A 25 kg spraying drone stands on two skids, each joined to the frame by two of these members. They slope 23 degrees from upright. Distances run up the slope from the skid's axis.

- Lower fitting: blind bore of 20.1 mm from 14 to 50 mm; M4 cross bolt at 25 mm.
- Upper fitting: blind bore of 20.1 mm from 467 to 505 mm; M4 cross bolt at 495.3 mm, parallel to the lower one.
- Load: 245 N straight up at the skid in a 2 g landing on one side; the skid may slide outward. In a landing with drift another 120 N may act sideways, and then the member may bend.
- Field use, with mud and chemicals.
- 240 a year, cheap enough to replace after a bad landing.

Because the skid can slide, the leg works as a cantilever from its upper fitting. The lever is 467 mm × sin 23° = 183 mm, so 245 N makes 45 N m at the fitting's mouth.

The bores take a 20 mm tube. With a 1.5 mm wall it has 375 mm³ and sees 119 MPa, half the yield of 6061-T6. A landing with drift adds about 52 N m and brings it to some 260 MPa, where it may bend, as the brief allows. It weighs about 115 g.

The tube is sawn to 490 mm ±0.5, which leaves 0.5 to 1.5 mm of end play in the 491 mm between the two bores' floors. A tube of the full 491 mm would have none, and an M4 bolt in 4.2 mm holes forgives only 0.2 mm, so one sawn longer than that could keep a bolt out. With the end play, the upper bolt carries the thrust along the leg: 245 N × cos 23° = 226 N, or 19 MPa on the tube's two walls. Two 4.2 mm holes, 11 mm from the lower end and 8.7 mm from the upper, are drilled in one jig so that they stay parallel. The jig's stop is at the lower end, so that any error of the cut falls in the gap at the upper one. They lie across the slope, through the sides that bending loads least. A replacement is one cut and two holes.

The model, in CadQuery:

```python
"""Leg. z runs up the slope from the tube's lower end, which lies 14 mm from the skid's axis."""

import math
import cadquery as cq

DECK_Z, TOP_T, GAP, LOW_T = 544, 2, 44, 3
FLOOR_Z = DECK_Z - TOP_T - GAP  # upper face of the lower plate
BELLY_Z = FLOOR_Z - LOW_T
SKID_Z = 17
SPLAY = 23
LEG_D = 20
LEG_WALL = 1.5
LEG_L = 490  # sawn to +-0.5; 1 mm shorter than the room between the bores' floors, so that both bolts go in
CROSS_HOLE = 4.2
TEE_SEAT = 14
TEE_BOLT = 25
LEG_REACH = (BELLY_Z - SKID_Z) / math.cos(math.radians(SPLAY))  # skid to lower plate, along the leg
LEG_BOLT = 24
LEG_CROSS = (TEE_BOLT - TEE_SEAT, LEG_REACH - LEG_BOLT - TEE_SEAT)
start = 0
end = LEG_L
cross = LEG_CROSS

tube = (
    cq.Workplane("XY")
    .workplane(offset=start)
    .circle(LEG_D / 2)
    .circle(LEG_D / 2 - LEG_WALL)
    .extrude(end - start)
)
cross_holes = (
    cq.Workplane("XZ")
    .pushPoints([(0, z) for z in cross])
    .circle(CROSS_HOLE / 2)
    .extrude(LEG_D, both=True)
)

result = tube.cut(cross_holes)
```
